Design the cover that shelters a drone's camera from above and tilts with it. It straddles two plastic cheeks. Measure from the pivot axis and the centreline.

- Cheek outer faces: 13 mm each side, top edges bevelled, about 20 mm above the pivot.
- Each cheek has a sunk field with its floor at 11.5 mm, and a round seat at the pivot, 4.25 mm across, with its floor at 10.9 mm.
- The cover turns with the camera from level to 25 degrees up. At level, the field's front wall is about 2.3 mm ahead of the point 16 mm above the pivot; behind that point the field is open through the whole swing.
- Behind the camera a fixed roof joins the cheeks. Its front edge is 18 mm behind the pivot and about 20 mm above it, and the cheeks' tops rise to about 21 mm there. The cover must clear both at 25 degrees.
- M2 camera screws pass through the cover and cheek at the pivot and 16 mm above it, and clamp the angle.
- The product ships without camera or screws; the cover must stay on and hold its angle in the parcel.
- It is pushed on from above, by hand.
- At most 40 mm above the pivot.
- 20,000 a year, used outdoors.

Because it ships without screws, the cover has to hold itself, and its own legs can be the spring. I mould it in PA6-GF30 as a roof on two 1.2 mm legs, which run 0.3 mm clear of the cheeks.

Each leg has two inner bosses. The lower, 4 mm across, drops into the pivot seat; the upper, 4.5 mm, bears on the field's floor and meets its front wall when the camera is level. They are made 0.4 and 0.2 mm too long, so the legs stay sprung. A small ramp under each boss rides over the cheek's bevel as the cover is pushed on. The lower bosses spread each leg by 13 - 10.5 = 2.5 mm on the way, so the strain in the roof needs a test.

Holes of 2.3 mm through the bosses take the camera screws. The roof peaks about 30 mm above the pivot. The mould opens fore and aft, which frees the inner bosses; a slide forms each leg's outside and holes.

CAD program (FreeCAD, mm):

```python
"""Camera hood."""

import FreeCAD as App
import Part
from FreeCAD import Vector
import math

DRAFT = 0.7
SLOPE = math.tan(math.radians(DRAFT))
CAMERA_W = 20
FIELD_Y = 11.5
CAMERA_HOLE_D = 2.3
CAMERA_PITCH = 16
SEAT_DEPTH = 0.6
HOOD_Y, HOOD_LEG_T, HOOD_T, HOOD_EYE_R, HOOD_ROOF_END = 14.5, 1.2, 1.3, 2.1, 2.1
HOOD_SHOULDER_Z, HOOD_SHOULDER_Y, HOOD_RAKE, HOOD_KNEE, HOOD_ROUND = 25.8, 11, 0.2, 2.8, 0.5
HOOD_CREST = [(-21, 22.4, 4.5, 4.9), (-11, 26.9, 5.3, 6.5), (-1, 29.7, 6.1, 7.5), (9, 31.2, 6.7, 8.1)]  # station, top, half width at the top and at the shoulder
HOOD_CREST_SIDE = [(-19.6, 23.8), (-16.4, 20.4), (5.4, 24.4), (7.4, 27, 0.6), (6.8, 28.1), (-2.5, 31.1), (-19.6, 31.1)]
HOOD_LEG = [(-1.9, 0.9), (1.1, 7.6, 3), (-3.7, 18.1, 4), (-9.3, 22.2), (-15, 21), (-15, 28), (3.7, 28), (1.8, 23.3), (2.4, 16, 15), (5.6, 7.9, 3), (1.95, -0.8)]
HOOD_PLAN = [(-15, 5.2), (-10.5, 11), (-7.5, 16), (8, 16)]
HOOD_WINDOW, HOOD_WINDOW_HALF = [(-16, 25.5), (-11.7, 25.65), (-11.7, 24), (-6.3, 24), (-6.3, 27.9), (-3.9, 29.3), (-3.9, 30), (-16, 30)], (2.7, 4.3)
PIVOT_BOSS_D, SLOT_BOSS_D, PIVOT_GRIP, SLOT_GRIP = 4, 4.5, 0.4, 0.2  # each leg is sprung by so much at its two bosses
BOSS_RAMP = (0.6, 0.45)  # height and length of the ramp under each boss's end, which rides up the cheek's bevel
HOOD_BOSSES = [(0, FIELD_Y - SEAT_DEPTH - PIVOT_GRIP), (CAMERA_PITCH, FIELD_Y - SLOT_GRIP)]  # height, inner end


def outline(corners, plane, through=None):
    """A closed outline through corners (x, y) or (x, y, radius); with through, an arc by that point closes it."""
    points = [plane(corner[0], corner[1]) for corner in corners]
    count = len(points)
    bends = []  # start, middle and end of the bend at each corner
    for i, corner in enumerate(corners):
        point = points[i]
        if len(corner) < 3:
            bends.append((point, point, point))
            continue
        radius = corner[2]
        back = (points[i - 1] - point).normalize()
        ahead = (points[(i + 1) % count] - point).normalize()
        half = back.getAngle(ahead) / 2
        inward = (back + ahead).normalize()
        reach = radius / math.tan(half)
        bends.append((point + back * reach, point + inward * (radius / math.sin(half) - radius), point + ahead * reach))
    edges = []
    for i, corner in enumerate(corners):
        if len(corner) > 2:
            edges.append(Part.Arc(*bends[i]).toShape())
        start, end = bends[i][2], bends[(i + 1) % count][0]
        if through and i == count - 1:
            edges.append(Part.Arc(start, plane(*through), end).toShape())
        else:
            edges.append(Part.LineSegment(start, end).toShape())
    return Part.Wire(edges)


def both_y(corners):
    """One side's corners and their mirror image across y = 0."""
    return [c for c in corners if c[1] or len(c) > 2] + [(c[0], -c[1], *c[2:]) for c in reversed(corners) if c[1]]


def both_x(corners):
    """One side's corners and their mirror image across x = 0."""
    return [c for c in corners if c[0]] + [(-c[0], *c[1:]) for c in reversed(corners) if c[0]]


def level(z):
    return lambda x, y: Vector(x, y, z)


def flank(y):
    """The plane at y, drawn in x and z."""
    return lambda x, z: Vector(x, y, z)


def station(x):
    """The plane at x, drawn in y and z."""
    return lambda y, z: Vector(x, y, z)


def grown(corners, amount):
    """Clockwise corners of an open profile, moved outward by amount."""
    normals = []
    for a, b in zip(corners, corners[1:]):
        length = math.hypot(b[0] - a[0], b[1] - a[1])
        normals.append(((a[1] - b[1]) / length, (b[0] - a[0]) / length))
    moved = []
    for corner, (ax, ay), (bx, by) in zip(corners, normals[:1] + normals, normals + normals[-1:]):
        share = amount / (1 + ax * bx + ay * by)
        place = (corner[0] + share * (ax + bx), corner[1] + share * (ay + by))
        if len(corner) > 2:
            convex = ax * by - ay * bx < 0
            place += (corner[2] + (amount if convex else -amount),)
        moved.append(place)
    return moved


def drafted_across(corners, eye_r, true_at, reach):
    """A side profile carried to both sides and narrowing outward; it has its drawn sizes at y = true_at."""
    sections = []
    for y in (-reach, 0, reach):
        grow = (true_at - abs(y)) * SLOPE
        sections.append(outline(grown(corners, grow), flank(y), (0, -eye_r - grow)))
    return Part.makeLoft(sections, True, True)


UP = Vector(0, 0, 1)
ACROSS = Vector(0, 1, 0)


def extrude_across(corners, reach):
    """A side profile carried straight to both sides by reach."""
    return Part.Face(outline(corners, flank(-reach))).extrude(ACROSS * (2 * reach))


def hood_crest(wall=0):
    """The raised middle of the hood; with wall, the room under it."""
    sections = []
    for x, top, top_half, half in HOOD_CREST:
        shoulder = HOOD_SHOULDER_Z + HOOD_RAKE * x
        sections.append(outline(both_x([(top_half - 0.7 * wall, top - wall, HOOD_ROUND), (half - 0.8 * wall, shoulder - wall), (half - 0.8 * wall, shoulder - 4)]), station(x)))
    return Part.makeLoft(sections, True, False, False, 8)


def hood_bridge(wall=0):
    """Shoulders and legs; with wall, the room between them, drafted toward the rear."""
    share, sections = wall / HOOD_T, []
    for x in (HOOD_CREST[0][0], HOOD_CREST[-1][0]):
        shoulder, half = HOOD_SHOULDER_Z + HOOD_RAKE * x, HOOD_Y - share * (HOOD_LEG_T - x * SLOPE)
        sections.append(outline(both_x([(HOOD_SHOULDER_Y - 0.4 * share, shoulder - wall, 2 * HOOD_ROUND), (half, shoulder - HOOD_KNEE - 0.6 * share, 2 * HOOD_ROUND), (half, -4 - share)]), station(x)))
    return Part.makeLoft(sections, True, True)


def hood_window():
    window = extrude_across(HOOD_WINDOW, HOOD_WINDOW_HALF[1] + 1)
    sections = [outline(both_x([(HOOD_WINDOW_HALF[0], z - 3), (HOOD_WINDOW_HALF[0], z - 0.9), (HOOD_WINDOW_HALF[1] + grow, z + 0.9), (HOOD_WINDOW_HALF[1] + grow, z + 6)]), station(x))
                for x, z, grow in ((-17, 24.8, -0.2), (-3, 29.3, 0.2))]
    return window.common(Part.makeLoft(sections, True, True))


def make_hood():
    crest = hood_crest().common(extrude_across(HOOD_CREST_SIDE, HOOD_Y))
    hood = drafted_across(HOOD_LEG, HOOD_EYE_R, HOOD_Y, HOOD_Y + 1)
    hood = hood.common(hood_bridge())
    hood = hood.common(Part.Face(outline(both_y(HOOD_PLAN), level(-5))).extrude(UP * 40)).removeSplitter()
    hood = hood.fuse(crest).removeSplitter()
    room = hood_crest(HOOD_T)
    hood = hood.cut(hood_bridge(HOOD_T)).cut(room).cut(hood_window())

    roof_edges = [edge for wire in room.slice(Vector(1, 0, 0), HOOD_ROOF_END) for edge in wire.Edges]
    roof_end = max(roof_edges, key=lambda edge: edge.CenterOfMass.z)
    corner = roof_end.CenterOfMass - UP * 0.3 - ACROSS * (roof_end.Length / 2)
    hood = hood.cut(Part.makeBox(6, roof_end.Length, 3, corner)).removeSplitter()

    rise, run = BOSS_RAMP
    for side in (-1, 1):
        for (z, end), diameter in zip(HOOD_BOSSES, (PIVOT_BOSS_D, SLOT_BOSS_D)):
            sections = []
            for y, less in ((end, rise), (end + run, 0), (HOOD_Y - HOOD_LEG_T / 2, 0)):
                circle = Part.makeCircle((diameter - less) / 2, Vector(0, side * y, z + less / 2), ACROSS)
                sections.append(Part.Wire([circle]))
            hood = hood.fuse(Part.makeLoft(sections, True, True)).removeSplitter()
        depth = HOOD_Y - CAMERA_W / 2
        for z in (0, CAMERA_PITCH):
            hood = hood.cut(Part.makeCone(CAMERA_HOLE_D / 2, CAMERA_HOLE_D / 2 - depth * SLOPE, depth, Vector(0, side * HOOD_Y, z), ACROSS * -side))
    return hood.removeSplitter()


result = make_hood()
Part.show(result)
```
